Please design the centre gear that drives a robot's hollow base reducer. Datum is the end face of the reducer's input hub, which is 86 mm across, with six M5 threads on a 74 mm circle. A 25-tooth pinion of module 2 runs beside it at 106 mm centres and covers the height from 11 mm below the datum to 24 mm above.

The gear also steadies the input. A 6812 bearing (60 x 78 x 10) sits in the housing above, from 21 to 31 mm over the datum. A fixed cable tube of 50 mm passes through the middle and must not be touched.

The gear carries up to 38 N m and turns at up to 950 rpm in grease, reversing constantly. The room round it is 176 mm across. 300 a year.

Centres of 106 mm with a 25-tooth, module 2 pinion fix 81 teeth and a 166 mm tip circle, which leaves 5 mm to the wall.

The tooth load is small: 38 N m / 0.081 m = 470 N. A face of 12 mm is therefore enough, and it lies well within the pinion's height. Wear from constant reversing at 8 m/s matters more than strength, so the gear is 16MnCr5, turned, hobbed and case-hardened.

One piece does three jobs. Below, an 86 mm recess, 4 mm deep, centres it on the hub. Above, a 64 mm boss ends in a shoulder at 21 mm, and a 60 mm journal fills the bearing. Recess and journal are ground after hardening, so that teeth and bearing run true to the reducer.

The bore is 53 mm, 1.5 mm clear of the tube all round, and leaves 3.5 mm of wall under the bearing. The six M5 heads just clear the boss.

The part in CadQuery (millimetres):

```python
"""J1 gear."""

import math
import cadquery as cq

CLEAR = {3: 3.4, 4: 4.5, 5: 5.5, 6: 6.6, 8: 9, 10: 11}  # ISO 273 medium
PRESS = 0.01
LEAD = 0.5  # lead-in chamfers

# RV_50C reducer
OUT_Z = 45
BORE = 53
HUB, HUB_Z, HUB_PCD, HUB_SCREW = 86, 48, 74, 5

# BEARING_6812
BEARING_BORE, BEARING_WIDTH = 60, 10

# J1_GEAR
MODULE, TEETH, WIDTH, BACKLASH = 2, 81, 12, 0.08

J1_OUT = 111  # the J1 reducer's output face
J1_SEAT_Z = J1_OUT + OUT_Z
J1_BEARING_Z = 225


def polar(r, degrees):
    return r * math.cos(math.radians(degrees)), r * math.sin(math.radians(degrees))


def teeth():
    """The outline of an involute spur gear, 20 degrees, with a tooth on +x."""
    m, pitch = MODULE, MODULE * TEETH / 2
    base, root, tip = pitch * math.cos(math.radians(20)), pitch - 1.25 * m, pitch + m

    def half(r):
        angle = math.acos(min(base / r, 1))
        return math.degrees((math.pi * m / 2 - BACKLASH) / (2 * pitch) + math.tan(math.radians(20)) - math.radians(20) - math.tan(angle) + angle)

    radii = [root + (tip - root) * k / 5 for k in range(6)]
    step = 360 / TEETH
    outline = cq.Workplane("XY").moveTo(*polar(root, -half(root)))
    for a in (k * step for k in range(TEETH)):
        outline = (
            outline
            .spline([polar(r, a - half(r)) for r in radii[1:]], includeCurrent=True)
            .threePointArc(polar(tip, a), polar(tip, a + half(tip)))
            .spline([polar(r, a + half(r)) for r in radii[-2::-1]], includeCurrent=True)
            .threePointArc(polar(root, a + step / 2), polar(root, a + step - half(root)))
        )
    return outline.close()


J1_JOURNAL = J1_BEARING_Z - J1_SEAT_Z - HUB_Z  # the centre gear runs in the reducer's bearing below, and in one in the turret above
J1_GEAR_END = J1_JOURNAL + BEARING_WIDTH
J1_GEAR_START = -4


def blank():
    """The turned piece, with its lead-in chamfers."""
    rim = (HUB + 12) / 2
    tip = MODULE * (TEETH + 2) / 2
    shoulder = 64 / 2
    journal = (BEARING_BORE + PRESS) / 2
    hub, bore = HUB / 2, BORE / 2
    outside = [
        (rim - LEAD, J1_GEAR_START), (rim, J1_GEAR_START + LEAD), (rim, 0),
        (tip - LEAD, 0), (tip, LEAD), (tip, WIDTH - LEAD), (tip - LEAD, WIDTH),
        (shoulder, WIDTH), (shoulder, J1_JOURNAL - LEAD), (shoulder - LEAD, J1_JOURNAL),
        (journal, J1_JOURNAL), (journal, J1_GEAR_END - LEAD), (journal - LEAD, J1_GEAR_END),
    ]
    inside = [
        (bore + LEAD, J1_GEAR_END), (bore, J1_GEAR_END - LEAD), (bore, LEAD), (bore + LEAD, 0),
        (hub, 0), (hub, J1_GEAR_START + LEAD), (hub + LEAD, J1_GEAR_START),
    ]
    return cq.Workplane("XZ").polyline(outside + inside).close().revolve(360, (0, 0, 0), (0, 1, 0))


def tooth_gaps():
    """What the hob takes away."""
    return (
        cq.Workplane("XY")
        .circle(MODULE * TEETH)
        .extrude(WIDTH)
        .cut(teeth().extrude(WIDTH))
    )


result = (
    blank()
    .cut(tooth_gaps())
    .copyWorkplane(cq.Workplane("XY", origin=(0, 0, WIDTH)))
    .polarArray(HUB_PCD / 2, 0, 360, 6)
    .hole(CLEAR[HUB_SCREW], WIDTH)
)
```
